Eight pairs of ribs make a cage over the electronics dome of a quadcopter. Draw one rib in its own plane: x from the craft's axis, y up from the hub plate.

The dome is a sphere of 135 mm radius, its centre on the axis at y = -24, with a flat lip out to x = 137. Leave at least 10 mm over it for aerial leads. A block 10 mm thick lies between the twins at each end, with an M3 bolt at (162.5, 4.5) and at (53, 127.5). A flat crown plate rests on top at y = 132.

On four of the ribs, aerials for 2.4 GHz are bolted between the twins at (142.7, 50.7) and (91.9, 105.2), and a satellite receiver stands above. The cage carries about 0.1 kg, plus handling. That makes 1,600 ribs a year.

Radio aerials sit on the ribs, so I want a material that does not conduct. Phenolic laminate suits, and 2 mm is enough because two ribs share each load across a 10 mm gap. A router cuts the outline and all holes from sheet, with no special tool.

The rib is an arc 18 mm wide, between radii of 145 and 163 mm. Its centre lies 8 mm outboard of the dome's, which leaves about 12 mm over the dome near the top and 18 at the side. It is cut off flat at y = 0 and y = 132, to stand on the hub and meet the crown.

A further M3 hole a little over half way up takes a spacer that ties the twins together. Four curved slots, 6 mm wide, save weight and leave 6 mm on each side. Every rib has the aerial holes, so all sixteen are the same piece.

The part in build123d (millimetres):

```python
"""Cage rib. x is the distance from the hub's axis, y the height over its upper plate."""

import math
from build123d import *

THIN = 2
M3_CLEAR = 3.4
DOME_DROP = 24
RIB_CENTRE, RIB_INNER, RIB_OUTER = (8, -DOME_DROP), 145, 163
CAGE_H = 132
RIB_HEAD_R = 38
RIB_MID = (RIB_INNER + RIB_OUTER) / 2
RIB_TIE_ANGLE, AERIAL_SEATS = 41, ((29, 0), (57, 45))  # angle along the rib, and the aerial's rise
RIB_SLOTS = ((15, 24), (33.5, 36.5), (45.5, 52.5), (61.5, 66))
RIB_BLOCK_H = 9
RIB_BLOCK_PITCH = 9
FOOT_SCREW_R = 153.5
HEAD_SCREW_R = 44


def polar(r, angle, centre=(0, 0)):
    return centre[0] + r * math.cos(math.radians(angle)), centre[1] + r * math.sin(math.radians(angle))


def discs(points, d):
    with BuildSketch() as shape:
        with Locations(*points):
            Circle(d / 2)
    return shape.sketch


def arc_slot(radius, start, end, width, centre=(0, 0)):
    with BuildSketch() as shape:
        SlotArc(Edge.make_three_point_arc(*(polar(radius, a, centre) for a in (start, (start + end) / 2, end))), width)
    return shape.sketch


RIB_FOOT_BOLT = (FOOT_SCREW_R + RIB_BLOCK_PITCH, RIB_BLOCK_H / 2)
RIB_HEAD_BOLT = (HEAD_SCREW_R + RIB_BLOCK_PITCH, CAGE_H - RIB_BLOCK_H / 2)
RIB_TIE = polar(RIB_MID, RIB_TIE_ANGLE, RIB_CENTRE)
AERIAL_BOLTS = [polar(RIB_MID, angle, RIB_CENTRE) for angle, _ in AERIAL_SEATS]

with BuildPart() as rib:
    with BuildSketch():
        with Locations(RIB_CENTRE):
            Circle(RIB_OUTER)
            Circle(RIB_INNER, mode=Mode.SUBTRACT)
        with Locations((RIB_HEAD_R, 0)):
            Rectangle(RIB_OUTER, CAGE_H, align=Align.MIN, mode=Mode.INTERSECT)
        add(discs([RIB_FOOT_BOLT, RIB_HEAD_BOLT, RIB_TIE, *AERIAL_BOLTS], M3_CLEAR), mode=Mode.SUBTRACT)
        for start, end in RIB_SLOTS:
            add(arc_slot(RIB_MID, start, end, 6, RIB_CENTRE), mode=Mode.SUBTRACT)
    extrude(amount=THIN)

result = rib.part
```
